- Holds a 34 kg radial fan under a table top that tilts from level to 80 degrees. The fan runs only when the top is level.
- Datum: the fan's axis, which is horizontal when level; z up.
- Fan: flat back with four M10 threads on a 250 mm circle, at 45 degrees to z. Its motor, 200 mm across, sticks out through the hanger.
- Above: the vertical side of a steel frame tube, in the same plane as the fan's back, from z = 315 to 395 mm. Its corners have a radius of 8 mm.
- At full tilt the fan's weight acts almost along its axis.
- Room: 250 mm to each side of the axis and 200 mm below it.
- Yearly need: 60.

Fan back and tube side share one plane, so a single flat plate joins them. It is laser-cut from 6.35 mm S235, welded to the tube and painted with the frame.

Full tilt is the hard case, because the weight then bends the plate. At the tube's lower edge the moment is 334 N x sin 80° x 315 mm = 104 N m. The plate is 363 mm wide there, which gives 104,000 / (363 x 6.35² / 6) = 43 N/mm². The fan sags about 2 mm, but it stands still then.

The plate therefore tapers from 380 mm at the top, where the moment is greatest, to 250 mm at the bottom. Its top edge stops 12 mm below the tube's top, so the weld lies on the flat and not on the corner. The 206 mm hole clears the motor by 3 mm all round and leaves 16 mm to the four 11 mm screw holes.

The model, in CadQuery:

```python
"""Fan hanger. Drawn flat: y is the brief's z, and the fan's axis is at x = -165, y = -480."""

import cadquery as cq

PLATE_6 = 6.35
RIB_TUBE = (40, 60, 2)
FELT, DECK = 3, 22
RIB_TOP = -FELT - DECK
RIB_BOTTOM = RIB_TOP - RIB_TUBE[1]
FAN_AT = (-165, -480)
FAN_BOLTS = 250
CLEAR = {3: 3.4, 4: 4.5, 5: 5.5, 6: 6.6, 8: 9, 10: 11}

x, z = FAN_AT
piece = (
    cq.Workplane("XY")
    .polyline([
        (x - 190, RIB_BOTTOM - 12),
        (x - 125, z - 130),
        (x + 125, z - 130),
        (x + 190, RIB_BOTTOM - 12),
    ])
    .close()
    .extrude(PLATE_6)
)
piece = piece.edges("|Z").edges("<Y").fillet(30)
piece = piece.edges("|Z").edges(">Y").fillet(5)
piece = (
    piece.faces(">Z")
    .workplane(origin=(x, z, PLATE_6))
    .hole(206)
    .polarArray(FAN_BOLTS / 2, 45, 360, 4)
    .hole(CLEAR[10])
)

result = piece
```
